Please design the left front upright of a chest of drawers; we need 1,500 a year. With the drawers open it takes up to 2.1 kN down to the floor, in a heated bedroom.

Measure x from its outer side, y from its front, z from the floor. The top rests at z 1,654; the inner side is at x 76.

- Front: a 76 mm wide face board, bored 8 mm at x 38, z 280, 790 and 1,350. The 3 mm V-groove across its foot, at z 50, carries on round the post.
- Rear, y 57: a side panel from z 100 up, flush outside, with a tongue 4 thick and 10 long starting at x 5.
- Inner side: cross rails bored at y 12 and 38, z 115 and 1,642; drawer rails bored at y 19, z 371.5, 619.5, 867.5, 1,049.5, 1,231.5 and 1,413.5; slides with 4 mm screws, 14.8 mm into the post, at y 14 and 38, z 189, 437, 685, 933, 1,115, 1,297 and 1,479.
- 6 mm screws from the front, through battens and the 19 mm thick face board: x 20 and 43 at z 1,571.5 for a door's track, 15 and 12 mm into the post; x 20 at z 123.5 for its guide rail, 16 mm in.
- M8 leveller: x 38, y 9, seat at z 7, stud 25 long.

The load is small for the section: 2,100 N on 76 × 57 mm is 0.5 MPa. What sizes this post is the number of things fixed to it, so it's solid laminated pine with the grain upright, moulded to section, cut to length, then routed and drilled face by face.

Rails and face board are joined with 8 × 30 dowels. Holes are 13 mm deep in the inner side and 19 mm in the front, 1 mm more than the dowel needs. Slide screws get 2.8 mm pilots and the 6 mm screws 4 mm pilots, so the pine doesn't split.

The panel groove is 4.2 wide and 11 deep, leaving 0.2 mm and 1 mm for glue. The leveller's insert goes in a 10 mm hole, 26 deep, with a 14 mm countersink. That leaves only 2 mm of wood in front, which the glued face board backs up. The whole load leaves the post through the insert's head: a ring 14 mm outside and 10 mm inside is 75 mm², so the end grain sees up to 28 MPa if the hole's wall carries nothing. Clear pine crushes at about 40 MPa along the grain but at only about 5 across it, and the countersink's slope presses at 45° to it, where that comes to about 9 MPa. So the seat as drawn isn't strong enough by itself: the head can sink in and wedge the foot apart. It must change to a flat-headed insert, 16 mm across, let in flush in a flat counterbore. That ring is 123 mm² and sees 17 MPa straight along the grain, with 2.3 in hand, and 1 mm of wood stays in front. Cut the post so that this end is free of knots.

A 3 mm V-groove runs round the foot on the three faces that stay visible.

The part in OpenSCAD (millimetres):

```openscad
// Left front post. Here x runs from the middle of its width, so its outer side is at x = -38; y and z run from its front and the floor.

$fn = 96;

TOP_T = 22;
HEIGHT = 1676;
CASE_W = 1140;
CASE_D = 464;
POST = 76;
FRAME_T = 19;
BASE_Z = 100;
SILL_Z = 136;
RAIL_H = 25;
FOOT_GROOVE_Z = 50;
FOOT_GROOVE = 3;
EASE = 1.5;  // broken edges
STRETCHER_W = 50;
STRETCHER_T = 24;
SIDE_T = 9;
TONGUE_T = 4;
TONGUE_L = 10;
FLOOR_T = 9;
FIT = 0.2;
GLIDE_T = 7;
STUD_L = 25;
FRONT_GLIDE_Y = 28;  // the front pads are the tipping edge, so they stand as far forward as the posts allow
INSERT_PILOT = 10;
INSERT_HEAD = 14;
DOWEL_D = 8;
DOWEL_L = 30;
DOWEL_IN_FACE = 12;
PILOT = 2.8;
TIP_ROOM = 1;
PAN_SCREW = 16;
CASE_H = HEIGHT - TOP_T;
INNER_X = CASE_W / 2 - POST;
POST_X = INNER_X + POST / 2;
REAR_Y = CASE_D - POST;
FRONT_POST_D = POST - FRAME_T;
FLOOR_Z = SILL_Z - FLOOR_T;
STRETCHER_Y = FRAME_T + STRETCHER_W / 2;
STRETCHER_ZS = [FLOOR_Z - STRETCHER_T / 2, CASE_H - STRETCHER_T / 2];
OPENING_DEEP = 223;
OPENING_MIDDLE = 157;
OPENING_TOP = 131;
STACK = [
    OPENING_DEEP, OPENING_DEEP, OPENING_DEEP,
    OPENING_MIDDLE, OPENING_MIDDLE, OPENING_MIDDLE,
    OPENING_TOP
];
BOX_UNDER = 8;
SLIDE_WEB = 1.2;
SLIDE_Y = FRAME_T + 1;
SLIDE_Z = 45;
CASE_HOLES = [13, 37, 389];

// Bottom of the k-th opening, counted from the sill
function opening_z(k) = k == 0 ? SILL_Z : opening_z(k - 1) + STACK[k - 1] + RAIL_H;

DRAWER_ZS = [for (k = [0 : len(STACK) - 1]) opening_z(k)];
ABOVE = opening_z(len(STACK));
HEADER_Z = ABOVE - RAIL_H;
RAIL_ZS = [for (k = [1 : len(STACK) - 1]) DRAWER_ZS[k] - RAIL_H / 2];
SLIDE_ZS = [for (z = DRAWER_ZS) z + BOX_UNDER + SLIDE_Z];
RAIL_DOWELS = [FRAME_T / 2, 38];
STRETCHER_DOWELS = [-13, 13];
FACE_DOWELS = [280, 790, 1350];
DOOR_LIFT = 2;
BAR_H = 25;
BAR_T = 4;
TRACK_OFF = 42;  // depth of the battens
GUIDE_OFF = 21;
END_SCREW_X = 550;
STOP_SCREW_X = 527;
BAR_PILOT = 4;
TRACK_SCREW = 80;
GUIDE_SCREW = 60;
TRACK_Z = HEADER_Z + DOOR_LIFT + BAR_H / 2;
GUIDE_Z = SILL_Z - BAR_H / 2;

eps = 0.01;

// For screws of the given length that first pass through so much.
function pilot_depth(screw, through) = floor(screw - through) + TIP_ROOM;

front_y = FRAME_T;
depth = FRONT_POST_D;
inner = POST / 2;

slide_ys = [for (y = CASE_HOLES) if (SLIDE_Y + y <= REAR_Y) SLIDE_Y + y];

// Hole into the front face
module front_hole(x, z, d, h) {
    translate([x, -eps, z])
        rotate([-90, 0, 0])
            cylinder(d = d, h = h + eps);
}

// Hole into the inner side
module inner_hole(y, z, d, h) {
    translate([inner + eps, y, z])
        rotate([0, -90, 0])
            cylinder(d = d, h = h + eps);
}

module blank() {
    translate([0, 0, GLIDE_T])
        linear_extrude(height = CASE_H - GLIDE_T)
            offset(r = EASE)
                offset(delta = -EASE)
                    translate([-POST / 2, 0])
                        square([POST, depth]);
}

module foot_groove() {
    linear_extrude(height = 2 * POST, center = true)
        circle(r = FOOT_GROOVE, $fn = 4);
}

module panel_groove() {
    translate([-(POST / 2 - SIDE_T + TONGUE_T / 2), depth, BASE_Z])
        rotate([90, 0, 0])
            linear_extrude(height = 2 * (TONGUE_L + 1), center = true)
                hull() {
                    circle(d = TONGUE_T + FIT);
                    translate([0, CASE_H])
                        circle(d = TONGUE_T + FIT);
                }
}

module insert_hole() {
    translate([0, FRONT_GLIDE_Y - front_y, GLIDE_T - eps]) {
        cylinder(d = INSERT_PILOT, h = STUD_L + TIP_ROOM + eps);
        cylinder(r1 = INSERT_HEAD / 2 + eps, r2 = 0, h = INSERT_HEAD / 2 + eps);
    }
}

module post() {
    difference() {
        blank();

        // 90 degree grooves around the foot
        for (x = [-POST / 2, POST / 2])
            translate([x, 0, FOOT_GROOVE_Z])
                rotate([90, 0, 0])
                    foot_groove();
        translate([0, depth, FOOT_GROOVE_Z])
            rotate([90, 0, 90])
                foot_groove();

        // groove for the side panel
        panel_groove();

        for (z = FACE_DOWELS)
            front_hole(0, z, DOWEL_D, 1 + DOWEL_L - DOWEL_IN_FACE);

        // For the screws at the ends of the track and the guide rail
        for (x = [END_SCREW_X, STOP_SCREW_X])
            front_hole(POST_X - x, TRACK_Z, BAR_PILOT,
                pilot_depth(TRACK_SCREW, BAR_T + TRACK_OFF + front_y));
        front_hole(POST_X - END_SCREW_X, GUIDE_Z, BAR_PILOT,
            pilot_depth(GUIDE_SCREW, BAR_T + GUIDE_OFF + front_y));

        // dowels of the stretchers and the drawer rails
        for (y = STRETCHER_DOWELS, z = STRETCHER_ZS)
            inner_hole(STRETCHER_Y + y - front_y, z, DOWEL_D, 1 + DOWEL_IN_FACE);
        for (z = RAIL_ZS)
            inner_hole(RAIL_DOWELS[1] - front_y, z, DOWEL_D, 1 + DOWEL_IN_FACE);

        // The slide screws that go into a front upright
        for (y = slide_ys, z = SLIDE_ZS)
            inner_hole(y - front_y, z, PILOT, pilot_depth(PAN_SCREW, SLIDE_WEB));

        // Its countersink seats the insert's head
        insert_hole();
    }
}

post();
```
